On a small spray gun this cap shapes the air into a ring round the paint nozzle, passing about 70 l/min at 3.5 bar for a round spot, and the user turns it by hand to tune the suction. Measured back from the nozzle's tip, the nozzle is 1.3 mm across for 1.4 mm, widens to 3.8 at 3 mm and 7 at 9 mm, and has hexagon corners turned to 8.95 mm from 10 to 15.7 mm; the head's M17 x 1 male thread runs from 16.5 to 25.5 mm and also carries a lock ring 5 mm long, which jams against the cap from behind. Air arrives from a 2.5 mm hole in the head's face, 5.7 mm off the axis; paint and thinners wet the cap daily, and 20,000 are needed a year.

The ring of air must be even, so the cap centres on the nozzle and not on its thread. A 9 mm bore runs on the 8.95 mm corners, which at nominal sizes lets the hole sit at most 0.025 mm off centre in a gap 0.3 mm wide.

The hole is 1.9 mm: π/4 x (1.9² - 1.3²) = 1.5 mm². At 3.5 bar that passes about 64 l/min with a flow coefficient of 0.8, a tenth under the target; spray tests will show whether to open it.

It is turned from C360 brass, polished and chromed. The cap is 21 mm long, with 6 mm of thread at the back, which leaves room on the head for the lock ring. Outside, it widens from a narrow face to 20 mm, where a straight knurl of 60 grooves gives the fingers a grip. About 1 mm of wall is left over the thread at the rear lip.

The model, in CadQuery:

```python
"""Air cap."""

from math import radians, sin, tan
import cadquery as cq

CAP_THREAD = (17, 1)
CAP_D, CAP_FACE_D, CAP_CONE_L, CAP_L = 20, 8.4, 14.2, 21
CAP_HOLE, CAP_DRILL, CAP_PILOT = 1.9, 8.8, 9
CAP_DRILL_L, CAP_PILOT_L, CAP_CORE_L, CAP_THREAD_L = 17.8, 15.5, 8, 6
KNURL_DEPTH = 0.3


def half_section(*corners):
    """The solid of revolution about z, through corners (diameter, z)."""
    points = [(0, corners[0][1]), *[(d / 2, z) for d, z in corners], (0, corners[-1][1])]
    return cq.Workplane("XZ").polyline(points).close().revolve(360, (0, 0, 0), (0, 1, 0))


def drilled(d, depth, mouth=0, point=118):
    """What a drill takes out below the height of its mouth; depth is that of the full diameter."""
    tip = depth + d / 2 / tan(radians(point / 2))
    return (
        cq.Workplane("XZ", origin=(0, 0, mouth))
        .polyline([(0, 0), (d / 2, 0), (d / 2, -depth), (0, -tip)])
        .close()
        .revolve(360, (0, 0, 0), (0, 1, 0))
    )


def knurl(d, z0, z1, teeth):
    """The grooves of a straight knurl."""
    half = 0.45 * d * sin(radians(180 / teeth))
    groove = (
        cq.Workplane("XY", origin=(0, 0, z0))
        .polyline([(-KNURL_DEPTH, 0), (0.05, -half), (0.05, half)])
        .close()
        .extrude(z1 - z0)
        .val()
    )
    return (
        cq.Workplane("XY")
        .polarArray(d / 2, 180 / teeth, 360, teeth)
        .eachpoint(lambda loc: groove.moved(loc))
    )


cap = half_section(
    (CAP_FACE_D - 0.8, 0),
    (CAP_FACE_D + 0.3, 0.4),
    (CAP_D, CAP_CONE_L),
    (CAP_D, CAP_L - 1.4),
    (CAP_D - 1, CAP_L - 0.9),
    (CAP_D - 1, CAP_L),
)
cap = cap.faces(">Z").workplane().hole(CAP_HOLE)
cap = cap.cut(drilled(CAP_DRILL, CAP_DRILL_L, CAP_L))
for d, depth in ((CAP_PILOT, CAP_PILOT_L), (CAP_THREAD[0] - CAP_THREAD[1], CAP_CORE_L), (CAP_THREAD[0], CAP_THREAD_L)):
    cap = cap.faces(">Z").workplane().hole(d, depth)
cap = cap.cut(knurl(CAP_D, CAP_CONE_L - 1, CAP_L, 60))

result = cap
```
